Two of these guide an actuator's piston in its greased aluminium bore and keep it from turning, so 8,000 are needed a year. Each sits in a piston pocket 16 mm wide and 28 long with 3.5 mm corner radii, whose flat floor is 15.5 mm from the axis and whose long sides are 2.28 mm deep; it slides in a bore of 40 mm diameter with a groove 8.1 mm wide that reaches 22 mm from the axis. It enters the bore end-on at assembly, then travels 500 mm at up to 150 mm/s; the pair resists 0.95 N m, and the piston may twist by 0.7 degrees at most either way.

Sliding on aluminium with little load suits acetal, and 8,000 a year pays for a mould.

The shoe's back follows a radius of 19.85 mm, 0.15 mm clear of the bore. Its key is 7.9 mm wide and 21.7 mm from the axis at the top: 0.1 mm of play a side allows about 0.27 degrees. At 0.95 N m each key bears roughly 23 N on 32 mm² of flank, about 0.7 MPa.

Straight flanks 2.2 mm high and 16.08 mm apart press into the pocket; above them the sides have 2 degrees of draft. The corners have 3.8 mm radii, so they clear the pocket's. A 0.3 mm chamfer starts the press.

Both ends of the back are ramped, and the key narrows to 5.5 mm over 4 mm, so that it finds the groove. Hollows from below leave walls of about 2 to 3 mm, which limits sink marks.

CAD program (CadQuery, mm):

```python
"""Rotation stopper. A shoe that carries the piston in the bore, with a key on its back; Z is radial, from its seat.

Its straight flanks are pressed into the pocket. Both ends are ramped, and the key's noses find the keyway."""

import cadquery as cq

bore_d = 40
bore_lead_l = 1.5
shoe_w = 16
shoe_l = 28
shoe_r = 3.5
shoe_floor = 15.5
shoe_play, shoe_press, shoe_grip, shoe_lead_in = 0.15, 0.08, 2.2, 0.3
key_w, key_top, key_nose_w, key_nose_l = 7.9, 21.7, 5.5, 4  # the keys' play lets the rod twist 0.3 degrees each way

w, l, top, r = shoe_w + shoe_press, shoe_l - shoe_play, key_top - shoe_floor, bore_d / 2 - shoe_play

outline = cq.Sketch().rect(w, l).vertices().fillet(shoe_r + 0.3)
shoe = cq.Workplane("XY").placeSketch(outline).extrude(shoe_grip).faces("<Z").edges().chamfer(shoe_lead_in)
shoe = shoe.union(
    cq.Workplane("XY", origin=(0, 0, shoe_grip)).placeSketch(outline).extrude(top - shoe_grip, taper=2)
)

side = [(r, l / 2 - bore_lead_l), (r - 2 * shoe_lead_in, l / 2 + bore_lead_l), (0, l / 2 + bore_lead_l)]
bore = (
    cq.Workplane("XY", origin=(0, 0, -shoe_floor))
    .polyline(side + [(x, -y) for x, y in side[::-1]])
    .close()
    .revolve(360, (0, 0, 0), (0, 1, 0))
)
shoe = shoe.intersect(bore)

end = l / 2 - 0.5
flank = [(key_nose_w / 2, -end), (key_w / 2, key_nose_l - end), (key_w / 2, end - key_nose_l), (key_nose_w / 2, end)]
key = (
    cq.Workplane("XY", origin=(0, 0, 2))
    .polyline(flank + [(-x, -y) for x, y in flank])
    .close()
    .extrude(top - 2)
    .faces(">Z")
    .edges()
    .chamfer(0.4)
)
shoe = shoe.union(key)

for width, inset, depth in ((w - 4.4, 4.2, 1.6), (key_w - 4, 7, top - 2)):
    pocket = (
        cq.Workplane("XY")
        .placeSketch(cq.Sketch().rect(width, l - inset).vertices().fillet(1.2))
        .extrude(depth, taper=2)
        .faces(">Z")
        .edges()
        .fillet(0.5)
    )
    shoe = shoe.cut(pocket)

result = shoe
```
